- Hangs a loose body plate from the piece above it on a wearable suit; one is used at the abdomen and one at the seat.
- Datum: midpoint between the lower plate's two screws.
- Lower plate: M4 threads 28 to each side.
- Upper piece: M4 threads 28 to each side, 80 higher. All four screws have 9 mm washers.
- The plate weighs about 0.5 kg. It swings up to 40° one way and 15° the other, and a raised thigh pushes it up by about 50 mm.
- It must not twist much about the upright.
- Lies close to a sweating body.
- Ten a year.

A metal hinge would give the swing, but not the 50 mm of rise. A sheet of webbing gives both: it bends anywhere between the screw rows and folds when the plate is pushed up. The load is only 5 N, so strength does not set the size.

It is 2 mm thick and 104 × 80 mm. The length is the 80 mm between rows plus 12 mm past each, which leaves 7.5 mm of cloth beyond a washer. The width puts the same 12 mm outside the screws, and the 56 mm between them keeps the plate from twisting.

The piece is cut flat with a sealed edge, so it doesn't fray, and its corners are rounded to 6 mm. The four 4.5 mm holes are symmetrical, so it can't be fitted the wrong way up.

CAD program (OpenSCAD, mm):

```openscad
// Plate flap, laid flat: x points up the body, from the middle of the lower edge. The brief's datum is at x = 12.

$fn = 96;

clear_4 = 4.5;
web_t = 2;
// carries the abdomen plate, and the seat plate; it folds, so that either rides up on a thigh
flap = [104, 80];
flap_holes = [[12, -28], [12, 28], [92, -28], [92, 28]];
corner_r = 6;
eps = 0.01;

// A blank on z = 0, with holes (points, diameter).
module flat_piece(thick, points, diameter) {
    difference() {
        linear_extrude(thick)
            children();
        for (p = points)
            translate([p[0], p[1], -eps])
                cylinder(d = diameter, h = thick + 2 * eps);
    }
}

flat_piece(web_t, flap_holes, clear_4)
    translate([0, -flap[1] / 2])
        offset(r = corner_r)
            offset(delta = -corner_r)
                square(flap);
```
